A 15 kg battery, 186 × 166 × 250 mm high, is lowered by its handles into a mobile robot. I need the piece that guides it home and keeps its foot in place. A separate clamp holds the top down.

The datum is the middle of the battery bay, on the floor. The floor has M4 threads at x = ±70, y = ±55. The pack comes down through an opening of 194 × 176 mm on the same centre, and whoever lowers it can't see the bottom. A 6 mm rubber mat goes underneath it.

Motors on both sides leave y = ±87 free up to 75 mm above the floor, and ±100 above that. Along x you have ±107. The tyres can slide the load with 0.8 g in any level direction. It is dry inside, but dusty. Quantity: 200 a year.

The motors leave only 4 mm beside the pack, so the walls must be thin. I fold the pan from 2 mm 5052-H32. Its inside is 188 × 168 mm, 1 mm clear of the pack all round, and its outside is 172 mm across y, just within the motors' 174.

In the opening the pack can sit up to 5 mm off centre. The rim therefore flares outward by 7 mm at 30° from vertical and catches it. The flare begins 78 mm up, above the motors, where there is room for it.

If the pack leans on an end wall at the flare with 0.8 g, 118 N acts 76 mm above the pan's own bottom. Over the wall's 158 mm width that gives 85 MPa, which 5052-H32 stands.

A side wall has only 1 mm to the motors, and the same push at its flare would bend it by 2.1 mm. The pack can't push there, though, as long as it stands flat on its mat. At 0.8 g it tips with 118 N × 125 mm = 14.7 N m. Its weight holds 147 N × 75 mm = 11.0 N m, counted to the mat's edge, and the other 3.7 N m take 50 N from the clamp. The clamp's sponge, 54 × 150 mm and squeezed from 10 to 7 mm, gives over 100 N even if it is soft, at 14 kPa. So the pack's foot meets the wall, 6 mm above the pan's own bottom, and the flare moves by only about 0.1 mm.

Four walls rise from one cross-shaped blank. The corners stay open, so there is nothing to weld. Four 4.5 mm holes take the floor screws.

The model, in FreeCAD:

```python
"""Battery pan."""

import math
import FreeCAD as App
import Part
from FreeCAD import Vector

BATTERY = (186, 166, 250)
PAN_T = 2
PAN_H = 78
PAN_FLARE = (7, 30)
CLEAR = {3: 3.4, 4: 4.5, 5: 5.5, 6: 6.6, 8: 9, 12: 12.5}
Y = Vector(0, 1, 0)
Z = Vector(0, 0, 1)
SIDES = (-1, 1)


def outline(points, radii):
    """A polygon with those corners rounded that a dictionary names by their number."""
    corners = []
    for k, p in enumerate(points):
        r = radii.get(k, 0)
        if not r:
            corners.append((p,))
            continue
        a = (points[k - 1] - p).normalize()
        b = (points[(k + 1) % len(points)] - p).normalize()
        half = a.getAngle(b) / 2
        reach = r / math.tan(half)
        middle = p + (a + b).normalize() * (r / math.sin(half) - r)
        corners.append((p + a * reach, middle, p + b * reach))
    edges = []
    for k, corner in enumerate(corners):
        if len(corner) == 3:
            edges.append(Part.Arc(*corner).toShape())
        edges.append(Part.LineSegment(corner[-1], corners[(k + 1) % len(corners)][0]).toShape())
    return Part.Face(Part.Wire(edges))


def folded(path, t):
    """The section of a bent sheet: one face along the path, the metal to its left, inner radius t."""
    points = [Vector(px, 0, pz) for px, pz in path]
    lefts = [(b - a).cross(Y).normalize() for a, b in zip(points, points[1:])]
    corners = list(zip([lefts[0], *lefts], [*lefts, lefts[-1]]))
    other = [p + (a + b) * (t / (1 + a.dot(b))) for p, (a, b) in zip(points, corners)]
    radii = {}
    for k, (a, b) in list(enumerate(corners))[1:-1]:
        radii[k], radii[2 * len(points) - 1 - k] = (2 * t, t) if a.cross(b).y < 0 else (t, 2 * t)
    return outline([*points, *reversed(other)], radii)


x, y = BATTERY[0] / 2 + PAN_T + 1, BATTERY[1] / 2 + PAN_T + 1
flare, rim = PAN_FLARE[0], PAN_H + PAN_FLARE[0] / math.tan(math.radians(PAN_FLARE[1]))
sheets = []
for turn, half, width in ((0, x, y), (90, y, x)):
    path = [(-half - flare, rim), (-half, PAN_H), (-half, 0), (half, 0), (half, PAN_H), (half + flare, rim)]
    section = folded(path, PAN_T).translated(Vector(0, 7 - width, 0))
    sheet = section.extrude(Vector(0, 2 * (width - 7), 0))
    sheets.append(sheet.rotated(Vector(0, 0, 0), Z, turn))
pan = sheets[0].fuse(sheets[1]).removeSplitter()

for a in SIDES:
    for b in SIDES:
        pan = pan.cut(Part.makeCylinder(CLEAR[4] / 2, PAN_T + 2, Vector(a * 70, b * 55, -1)))

result = pan
Part.show(result)
```
